Rack body for 126 test tubes in a fraction collector; the user pulls it out by hand; 1,500 are needed a year. Datum: bench level, middle of the instrument's front; x right, y back, z up, in mm.
- Full load 30 N; solvent spills must drain through to the deck below.
- Deck at z = 19, from y = 2 back; ahead of it there is room down to z = 17.2. Rail pairs about x = −140 and 77 leave 2.6 between them, up to z = 20.8.
- Room: x −166 to 99.4, y from −14 up to z = 48 and from −3 above that, where the closed door stands. Behind y = 25, ramps on the deck narrow it to x = −162.6 on the left. At the rear a wall on the deck, up to z = 38, stops the rack at y = 190. A notch in it, 16 wide about x = −32.5 and open above z = 30.5, gives access to a steel frame at y = 193 that can hold the rack home.
- Two perforated plates: the lower one's underside at z = 41, the upper one's at 68. Four M3 inserts, 4 in diameter, at (−136.5, 7), (71.5, 7), (−124, 166.5), (59, 166.5).
- Tubes, 16 mm, on an 18.3 × 19 grid about (−32.5, 100).
- Sensors below read 6 × 10 magnets at x = −87.4, −69.1 and −50.8, y = 166.5; this rack uses the outer two.

Spilt solvent and a wet bench suggest polypropylene; 30% glass keeps a long, loaded box stiff. It is moulded, with a 2.5 floor and walls 47 high that carry the floor between the runners.

Two runners, 2 wide, have 0.3 play a side in the rails and taper at the rear. With the 5 mm chamfers on the rear corners, they find their way in. A hollow step across the front gives the hand something to pull.

Tubes stand on the floor. Nine 8 mm drain holes lie between them, so no tube covers one. Posts carry the inserts at z = 41, two of them between tubes and two ahead of the first row. Bores of 4, the inserts' own diameter, would not grip them: these are 3.6 at the mouth and narrow downwards, so that the hot inserts melt their way in.

The magnets sit in bosses open below. A wider mouth leads each into a 5.95 seat, and two lugs are staked over it. A third magnet in the rear wall stops 0.7 from the steel frame and holds the rack home without a catch.

The model, in CadQuery:

```python
"""Tray."""

import cadquery as cq

WALL, DRAFT, RIB_DRAFT = 2.5, 1, 0.6
COVE = WALL / 2
TRAY_X, TRAY_Y, TRAY_Z, TRAY_SPLIT, TRAY_WALL = (-162.3, 99), (-1, 190), (21, 68), 36.5, 2.3
STEP_Y, STEP_Z, WING_X = -12, (17.5, 47.5), -165.5
TUBE_PITCH = (18.3, 19)
GRID_AT = (-32.5, 100)
PLATE_T = 2
SPACER_L = 25
TRAY_POSTS = [(GRID_AT[0] + s * dx, y) for dx, y in ((104, 7), (5 * TUBE_PITCH[0], GRID_AT[1] + 3.5 * TUBE_PITCH[1])) for s in (-1, 1)]
RUNNERS_X = (-140, 77)
DECK_Z = 19
TRAY_LEAD = 5
between_tubes = lambda i, j: (GRID_AT[0] + i * TUBE_PITCH[0], GRID_AT[1] + (j + 0.5) * TUBE_PITCH[1])
TRAY_DRAINS, TRAY_CODES = [between_tubes(i, j) for i in (-4, 0, 4) for j in (-4, -1, 2)], [between_tubes(i, 3) for i in (-3, -2, -1)]
TRAY_CODE, MAGNET_SEAT, MAGNET_SUNK = TRAY_CODES[::2], 5.95, 0.6  # this tray has magnets over the outer two of three Hall sensors
CODE_MAGNET_L, CATCH_MAGNET_L, MAGNET_ROOF = 10, 3, 1.7  # the code's field must reach the sensors through the deck
CODE_MOUTH, CODE_MOUTH_L = 6.2, 7  # a drafted bore leads a code magnet to its tight seat
CATCH_AT, CATCH_Y = (GRID_AT[0], TRAY_SPLIT), 192.9  # a magnet holds the tray home against the steel frame behind it


def prism(points, span, draft=None):
    """Extrudes a polygon from z = span[0] to span[1]; with draft it narrows on the way."""
    return cq.Workplane("XY", origin=(0, 0, span[0])).polyline(points).close().extrude(span[1] - span[0], taper=draft)


def block(x, y, z, draft=None):
    return prism([(x[0], y[0]), (x[1], y[0]), (x[1], y[1]), (x[0], y[1])], z, draft)


def rounds(centres, d, span, draft=None):
    return cq.Workplane("XY", origin=(0, 0, span[0])).pushPoints(centres).circle(d / 2).extrude(span[1] - span[0], taper=draft)


def edges_within(part, x, y, z):
    """The part's edges whose middles lie in that box."""
    return part.edges(cq.selectors.BoxSelector((x[0], y[0], z[0]), (x[1], y[1], z[1])))


def about(middle, size):
    return middle - size / 2, middle + size / 2


def tray_front(tray, x, wing):
    """The front wall and the hollow step that the hand pulls."""
    for end in (STEP_Z[0], TRAY_Z[1]):
        tray = tray.union(block((wing, x[1]), (TRAY_Y[0], TRAY_Y[0] + TRAY_WALL), (TRAY_SPLIT, end), RIB_DRAFT))
    for end in STEP_Z:
        tray = tray.union(block((wing, x[1]), (STEP_Y, TRAY_Y[0] + 1), (TRAY_SPLIT, end), RIB_DRAFT))
    tray = edges_within(tray, (wing + 1, x[1] - 1), about(TRAY_Y[0], 1), about(STEP_Z[1], 0.1)).fillet(COVE)
    bevel = (
        cq.Workplane("YZ", origin=(wing - 1, 0, 0))
        .polyline([(STEP_Y - 1, STEP_Z[1] - 2.5), (STEP_Y + 4, STEP_Z[1]), (STEP_Y - 1, STEP_Z[1])])
        .close()
        .extrude(x[1] - wing + 2)
    )
    hollow = block(
        (wing + TRAY_WALL, x[1] - TRAY_WALL), (STEP_Y + TRAY_WALL, TRAY_Y[0]), (STEP_Z[0], STEP_Z[1] - 3), RIB_DRAFT
    ).edges("not <Z").fillet(COVE)
    return tray.cut(bevel).cut(hollow)


def tray_plan(x, y, lead):
    return [(x[0], y[0]), (x[1], y[0]), (x[1], y[1] - lead), (x[1] - lead, y[1]), (x[0] + lead, y[1]), (x[0], y[1] - lead)]


def magnet_seats(tray, plane, origin, centres, length, staked):
    """Pockets for magnets of diameter 6; two lugs are staked over each that is filled."""
    face = cq.Workplane(plane, origin=origin)
    seats = face.pushPoints(centres).circle(MAGNET_SEAT / 2).extrude(length + MAGNET_SUNK)
    lugs = face.pushPoints([(u + s * 3, v) for u, v in staked for s in (-1, 1)]).rect(1.2, 2.5).extrude(MAGNET_SUNK)
    return tray.cut(seats).union(lugs)


floor, seat = TRAY_Z[0] + WALL, TRAY_Z[1] - SPACER_L - PLATE_T

plan = tray_plan(TRAY_X, TRAY_Y, TRAY_LEAD)
tray = prism(plan, (TRAY_SPLIT, TRAY_Z[0]), RIB_DRAFT).union(prism(plan, (TRAY_SPLIT, TRAY_Z[1]), RIB_DRAFT))
tray = tray_front(tray, TRAY_X, WING_X)
tray = edges_within(tray, about(sum(TRAY_X) / 2, 10), about(TRAY_Y[0] + TRAY_WALL, 1), about(TRAY_Z[0], 0.1)).fillet(COVE)

pocket = prism(
    tray_plan((TRAY_X[0] + 2, TRAY_X[1] - 2), (TRAY_Y[0] + TRAY_WALL + 0.1, TRAY_Y[1] - 2), TRAY_LEAD - 1),
    (TRAY_Z[1], floor),
    RIB_DRAFT,
).edges("not >Z").fillet(COVE)
tray = tray.cut(pocket)

for x in RUNNERS_X:
    runner = [(x - 1, 5), (x + 1, 5), (x + 1, TRAY_Y[1] - 5), (x + 0.5, TRAY_Y[1] - 2), (x - 0.5, TRAY_Y[1] - 2), (x - 1, TRAY_Y[1] - 5)]
    tray = tray.union(prism(runner, (TRAY_Z[0], DECK_Z)))

tray = (
    tray.union(rounds(TRAY_POSTS, 8, (floor, seat), DRAFT))
    .cut(rounds(TRAY_POSTS, 3.6, (seat, floor), DRAFT))  # the inserts, 4 in diameter, are pressed in hot
    .cut(rounds(TRAY_DRAINS, 8, (floor, TRAY_Z[0])))  # spills fall through to the deck
    .union(rounds(TRAY_CODES, 9.5, (floor, TRAY_Z[0] + MAGNET_SUNK + CODE_MAGNET_L + MAGNET_ROOF), DRAFT))
    .cut(rounds(TRAY_CODES, CODE_MOUTH, (TRAY_Z[0], TRAY_Z[0] + CODE_MOUTH_L), RIB_DRAFT))
)
tray = magnet_seats(tray, "XY", (0, 0, TRAY_Z[0]), TRAY_CODES, CODE_MAGNET_L, TRAY_CODE)

catch = cq.Workplane("XZ", origin=(0, CATCH_Y, 0)).center(*CATCH_AT).circle(9.5 / 2).extrude(CATCH_Y - TRAY_Y[1] + 1)
tray = magnet_seats(tray.union(catch), "XZ", (0, CATCH_Y, 0), [CATCH_AT], CATCH_MAGNET_L, [CATCH_AT])

result = tray
```
